- Closes the end of an arm pivot in a vacuum robot and clamps the bearing on its shaft.
- The datum is the outer face of the bearing's inner ring, which runs from 15 to 17.9 across. The outer ring, 24 across with a flange of 26, has its face at the same level and turns.
- The shaft is 14.97 across and ends 0.3 below the datum, with an M4 thread 10 deep in its middle.
- The cap must load the inner ring only, and cover the balls.
- At one pivot the bearing lies in a recess 26.5 across and 1.5 deep, whose wall turns. At the other, a fixed surface lies 7 beyond the datum.
- Two per robot, 600 a year.

This is a thick washer with a step. The step, 17.5 across and 0.5 high, presses on the inner ring. Above it the cap widens to 24 and covers the balls, 0.5 clear of the turning outer ring and 1.25 clear of the recess wall.

Because the shaft ends 0.3 short, the cap never touches it, and the screw's whole pull goes into the ring.

The cap is 3 thick in all. An M4 countersink takes 2.2 of that, so the head is flush and 4 mm stays free to the fixed surface. A domed head would use up 2.2 of that room, and a cap head, 4 high, all of it.

It is turned complete from 303 bar, which needs no coating in vacuum. The outer edge has a 0.8 chamfer.

CAD program (FreeCAD, mm):

```python
"""Pivot cap."""

import FreeCAD as App
import Part
from FreeCAD import Vector

GAP = 0.5                               # height of the step, which keeps the cap off the turning outer ring
CLEAR = {2.5: 2.9, 3: 3.4, 4: 4.5, 5: 5.5, 6: 6.6}
FLAT_HEAD = 2.24
SHOULDER_D = 17.5
CAP_D = 24
CAP_T = 3
THROUGH = 70


def hole(d, top, depth=THROUGH):
    return Part.makeCylinder(d / 2, depth, Vector(0, 0, top - depth))


def countersunk(m, top, depth=THROUGH):
    sink = (FLAT_HEAD * m - CLEAR[m]) / 2
    cone = Part.makeCone(CLEAR[m] / 2, FLAT_HEAD * m / 2, sink, Vector(0, 0, top - sink))
    return hole(CLEAR[m], top, depth).fuse(cone)


shoulder = Part.makeCylinder(SHOULDER_D / 2, GAP)
disc = Part.makeCylinder(CAP_D / 2, CAP_T - GAP, Vector(0, 0, GAP))
rim = [e for e in disc.Edges if e.BoundBox.ZMin > CAP_T - 0.01]
disc = disc.makeChamfer(0.8, rim)

cap = shoulder.fuse(disc).removeSplitter()
cap = cap.cut(countersunk(4, CAP_T))

result = cap
Part.show(result)
```
